Keep floor dust out of a small gearbox. It drives the side brush of a robot vacuum cleaner at 180 rpm through a vertical plain bearing, right above the floor.

The shaft is 7.04 mm in diameter at its gear and tapers to 6.85 mm at the seal. The bearing's neck ends in a flat ring, 7.2 mm inside and 11 mm outside. 1 mm below that face is the top of the brush hub, 9.2 mm across, turning with the shaft, whose end play lets it sink another 0.1 mm or rise 0.3 mm. The seal goes between them. The gearbox is lowered into the robot from above with the seal already on, through a 14 mm hole in the chassis.

There's only 0.04 N·m at the brush, so drag must be slight. Fine dust, hair and now and then a damp floor; no pressure. 50,000 a year, and I'd like it to cost next to nothing.

With no pressure and little torque to spare, a rubber lip would drag for no benefit. Felt stops dust, tolerates grit and rubs lightly.

The ring is soft felt, 1.5 mm thick before it's squeezed into the drawn space of 1 mm between neck and hub. It's glued to the still neck, so only its lower face rubs. The 7.1 mm bore clears the shaft by about 0.12 mm all round, so it doesn't grip, but it doesn't stop fine dust either. The lower face has to do that.

A ring only 1 mm thick couldn't: it would have no squeeze, and when the shaft sinks by its 0.1 mm the hub would leave it and dust would get in. The extra 0.5 mm pushes the shaft down to its stop, where the space of 1.1 mm squeezes the felt by 27%; a knock from below can close the space to 0.7 mm and squeeze it by half, but only for a moment. Even at 0.1 N/mm² on the 27 mm² that rubs, that's 2.7 N; with a friction of 0.3 at 4.1 mm radius it drags by 0.003 N·m. The same push makes the shaft's gear rub on the top of the bearing, at much the same radius and friction, so the whole drag is up to 0.007 N·m, a sixth of what the brush has.

The outside is 13.4 mm, the largest easy size that still passes the 14 mm hole during assembly. It covers the neck's whole end face and the hub's top.

A flat ring of sheet felt needs only a steel-rule die, with many cut at each stroke.

The part in build123d (millimetres):

```python
"""Felt seal."""

from build123d import *

DRAFT = 0.7


def disc(d, x=0, y=0):
    return Face(Wire.make_circle(d / 2, Plane(origin=(x, y, 0))))


def prisms(sketch, z0, z1, draft=0, on=Plane.XY):
    """The sketch raised from z0 to z1 of a plane. It has its size at z0 and narrows by the draft."""
    solids = []
    for face in [f for s in (sketch if isinstance(sketch, (list, tuple)) else [sketch]) for f in s.faces()]:
        solid = Solid.extrude(face.moved(Location((0, 0, z0))), (0, 0, z1 - z0))
        if draft:
            flanks = [f for f in solid.faces() if abs(f.normal_at().Z) < 0.01]
            solid = solid.draft(flanks, Plane((0, 0, z0), z_dir=(0, 0, z1 - z0)), draft)
        solids.append(solid.moved(on.location))
    return solids


def pad(sketch, z0, z1, draft=None, on=Plane.XY, mode=Mode.ADD):
    """Extrudes a sketch; walls over 3 high get the usual draft."""
    add(prisms(sketch, z0, z1, (DRAFT if abs(z1 - z0) > 3 else 0) if draft is None else draft, on), mode=mode)


with BuildPart() as seal:
    pad(disc(13.4) - disc(7.1), 0, 1.5)  # soft felt, drawn free; the hub squeezes it to 1.1

result = seal.part
```
